- Job: keep spilt fuel and oil on an engine bay's floor from running down the hot tail pipe.
- The pipe drops vertically through the floor. It is 70 mm across over its lagging, and the floor hole is 80 mm, on the same axis.
- Datum: the floor's top face and the pipe's axis. The floor is 12 mm steel plate.
- A fuel hose passes close by, 80 to 135 mm above the floor. A leak from it must not reach the pipe at that height.
- A steel block stands 52 mm from the axis on one side. It rises 100 mm above the floor.
- The pipe shakes with the engine and must not touch.
- Heat, oil, diesel and wash water. No load but its own weight.
- 20 a year.

This is a dam round a hole, so a plain piece of tube does it. I saw it from standard 88.9 x 3.2 tube in S235, which welds to the floor all round without a leak and needs no other work.

The bore is 82.5 mm. It clears the edge of the 80 mm hole, and leaves 6.2 mm all round the lagged pipe for shaking. Outside, it stays 7.5 mm from the block. No torch gets down that gap, 100 mm deep, so the collar must be welded to the floor before the block goes in. Otherwise the seam stays open on that side, and fuel runs through it to the pipe.

I make it 250 mm high. The fuel hose runs at up to 135 mm, so a leak from it meets the collar's wall, with 115 mm to spare above.

CAD program (build123d, mm):

```python
"""Exhaust collar. Stands round the tail pipe, so that spilt fuel or oil can't drain along it."""

from build123d import *

UPWARD = (Align.CENTER, Align.CENTER, Align.MIN)
EXHAUST_COLLAR = (88.9, 3.2, 250)


def sleeve(bore, outside, length, lead_in=0.5):
    with BuildPart() as ring:
        Cylinder(outside / 2, length, align=UPWARD)
        Cylinder(bore / 2, length, align=UPWARD, mode=Mode.SUBTRACT)
        if lead_in:
            chamfer(ring.edges().filter_by(GeomType.CIRCLE), lead_in)
    return ring.part


d, wall, height = EXHAUST_COLLAR

result = sleeve(d - 2 * wall, d, height, 0)
```
